While tissue soaks, a round lid closes the vessel under vacuum. It slides on the rod from which the basket hangs. 600 a year.

Centre everything on the rod; heights are from the lid's underside.

- Vessel rims touch a bonded rubber seal under the lid at 63 to 66 mm radius. The seal reaches out to 69 mm.
- Rod: 7.94 mm diameter. An O-ring of 7.65 x 1.78 mm seals on it.
- A guide stem stands on top. Its spigot, 11.08 mm across and 6 mm long, is pressed in and holds the O-ring down.
- The lid must rock by half a degree to find the rim.
- A vacuum fitting with an M5 thread stands 40 mm from the rod.
- The next lid's edge is 75.9 mm from the rod.
- Vacuum: up to 500 hPa below ambient. Vapour of ethanol, xylene and formalin; wax at 65 °C.

Vacuum presses the lid down with 0.05 x π x 66² = 684 N, and it must stay flat on its seal. A solid disc turned from 6061 bar is simple and stiff: at 11 mm thick it is stressed by only a few MPa. Anodising protects it from the vapours.

The thickness comes from the centre. A 2.6 mm floor, 2.4 mm for the O-ring and 6 mm for the stem's spigot add up to 11 mm. The seat is 11 mm wide, so the ring's 1.78 mm cord is squeezed into 1.53 mm, or by 14%. Below it the hole is 8.6 mm, which leaves 0.33 mm round the rod, so the lid can rock on its ring.

At 138 mm the disc backs the seal to its edge and stays 7 mm from the next lid. The M5 thread goes right through, so the fitting draws straight from the vessel.

CAD program (build123d, mm):

```python
"""Holder lid."""

from build123d import *

HOLDER_D = 138
HOLDER_T = 11
STEM_BORE = 8.6
GLAND_D = 11
GLAND_Z = 2.6
ELBOW = Pos(-40, 0, HOLDER_T)
STANDING = (Align.CENTER, Align.CENTER, Align.MIN)
ORIGIN = (Location(),)


def boss(d, z0, z1, at=ORIGIN, mode=Mode.ADD):
    with Locations(*[p * Pos(0, 0, z0) for p in at]):
        Cylinder(d / 2, z1 - z0, align=STANDING, mode=mode)


def bore(d, z0, z1, at=ORIGIN):
    boss(d, z0, z1, at, Mode.SUBTRACT)


def outline(points):
    """A face through (x, y); a third number chamfers that corner, or rounds it if it is negative."""
    with BuildSketch() as sketch:
        Polygon(*[p[:2] for p in points], align=None)
        for x, y, size in [p for p in points if len(p) > 2]:
            corner = sketch.vertices().sort_by_distance((x, y, 0))[0]
            chamfer(corner, size) if size > 0 else fillet(corner, -size)
    return sketch.sketch


def turned(points, at=Location(), mode=Mode.ADD):
    """Revolves an outline of (radius, z) about the z axis of a place."""
    revolve(at * (Plane.XZ * outline(points)), Axis.Z.located(at), mode=mode)


with BuildPart() as part:
    turned([(STEM_BORE / 2, 0), (HOLDER_D / 2, 0, 0.5), (HOLDER_D / 2, HOLDER_T, 1.5), (GLAND_D / 2, HOLDER_T, 0.5), (GLAND_D / 2, GLAND_Z), (STEM_BORE / 2, GLAND_Z)])
    bore(5, -HOLDER_T, 0, [ELBOW])

result = part.part
```
